We need the second-stage rotor of an oil-sealed vane pump, driven by the first rotor and driving a small oil pump. Depths are from the stage's motor-side face.

- Stage: 12 mm long, bore 47 mm, offset 2.5 mm from the shaft axis. Keep 0.04 mm to the bore and 0.03 mm at each end.
- Drive: a slot 5 mm wide across the first rotor's end, from −10.5 to −7 mm.
- Bearings: iron plates with 15 mm bores, from −16 to 0 and from 15.2 to 21 mm. A lip seal runs on the shaft from 12.2 to 15.2 mm.
- Oil pump: from 21 to 26 mm, with a flat cover at 26. Its blade is 4.94 mm thick and slides right across the shaft.
- Two vanes, 4.94 mm thick and 13 mm long, pushed apart by one 2.8 mm spring through the middle.

It turns at 2,800 rpm with at most 0.55 N·m, in oil near 70 °C. Quantity: 1,500 yearly.

Drum, journals, tongue and blade slot are one piece, so nothing between the two pumps can work loose. It is turned from ductile iron, then slotted and ground. The iron expands with the plates round it, and is tougher than grey iron at the tongue.

The drum's radius is 23.5 − 2.5 − 0.04 = 20.96 mm, and its length 11.94 mm. The journals are 14.96 mm. A grinding wheel can't leave a sharp corner between the drum and the motor-side journal, and a radius of 0.2 mm there would overlap the sharp edge of the plate's bore by 0.05 mm. So that corner has an undercut: 1 mm wide and 0.3 mm deep in the journal, and 0.2 mm deep in the drum's face, out to 8 mm from the axis. Cut into the journal alone, it would let the wheel's rounded edge leave a ridge on the face, where the plate is only 0.03 mm away.

Each vane slot is 5 mm wide and stops 7.7 mm from the axis. A vane pushed right in has its heel at 8 mm, so it can't strike the floor. The 7.48 mm journals lie below that floor, and the slots leave them whole. A 3.2 mm hole through the web passes the spring.

The tongue is 4.94 mm thick and 15 mm long across the shaft. Its flats are 14.1 mm long, so full torque puts 550/14.1 = 39 N on each end of it. At the far end, a 5 mm slot carries the oil pump's blade.

CAD program (FreeCAD, mm):

```python
"""Low vacuum rotor. Z runs away from the motor; the stage's motor-side face is at z = 50 (LOW_Z)."""

import FreeCAD as App
import Part
from FreeCAD import Vector

FRONT = Vector(0, -1, 0)
BORE_D = 47
VANE_ROTOR_D = 41.92
VANE_T = 5
SLOT_R = 7.7
JOURNAL_R = 7.48
END_PLAY = 0.03
FRONT_L = 14
HIGH_L = 20
MID_L = 16
LOW_L = 12
END_L = 14
MID_Z = FRONT_L + HIGH_L
LOW_Z = MID_Z + MID_L
END_Z = LOW_Z + LOW_L
LID_Z = END_Z + END_L
WEB_HOLE = 3.2
OIL_PUMP_L = 5
TONGUE_Z = MID_Z + 6
TONGUE_L = 3.5
TONGUE_T = VANE_T - 0.06
UNDERCUT = [  # keeps the grinding wheel's radius clear of the plate's bore
    (JOURNAL_R, LOW_Z + END_PLAY - 1),
    (JOURNAL_R - 0.3, LOW_Z + END_PLAY - 1),
    (JOURNAL_R - 0.3, LOW_Z + END_PLAY + 0.2),
    (8, LOW_Z + END_PLAY + 0.2),
    (8, LOW_Z + END_PLAY),
]
LOW_DRUM = [
    *UNDERCUT,
    (VANE_ROTOR_D / 2, LOW_Z + END_PLAY),
    (VANE_ROTOR_D / 2, END_Z - END_PLAY),
    (JOURNAL_R, END_Z - END_PLAY),
]
LOW_ROTOR = [(7, TONGUE_Z), (JOURNAL_R, TONGUE_Z + 0.5), *LOW_DRUM, (JOURNAL_R, LID_Z - 1), (7, LID_Z - END_PLAY)]


def half(points):
    """Half a section, (radius, height), to revolve."""
    return Part.Face(Part.makePolygon([Vector(r, 0, z) for r, z in points + points[:1]]))


STAGE_Z = LOW_Z + LOW_L / 2


def slotted_rotor(outside, middle, length, end_slot):
    """Journalled on both sides of its drum, with two vane slots, a hole for their spring and a slot across the far end."""
    section = half([(0, outside[0][1]), *outside, (0, outside[-1][1])])
    body = section.revolve(Vector(0, 0, 0), Vector(0, 0, 1), 360)
    cuts = [
        Part.makeBox(VANE_T, BORE_D, length, Vector(-VANE_T / 2, y, middle - length / 2))
        for y in (-SLOT_R - BORE_D, SLOT_R)
    ]
    cuts.append(Part.makeCylinder(WEB_HOLE / 2, 2 * SLOT_R, Vector(0, SLOT_R, middle), FRONT))
    cuts.append(Part.makeBox(VANE_T, BORE_D, length, Vector(-VANE_T / 2, -BORE_D / 2, end_slot)))
    for tool in cuts:
        body = body.cut(tool)
    return body


rotor = slotted_rotor(LOW_ROTOR, STAGE_Z, LOW_L, LID_Z - OIL_PUMP_L)
for x in (-TONGUE_T / 2 - JOURNAL_R, TONGUE_T / 2):
    rotor = rotor.cut(Part.makeBox(JOURNAL_R, 2 * JOURNAL_R, TONGUE_L, Vector(x, -JOURNAL_R, TONGUE_Z)))

result = rotor.removeSplitter()
Part.show(result)
```
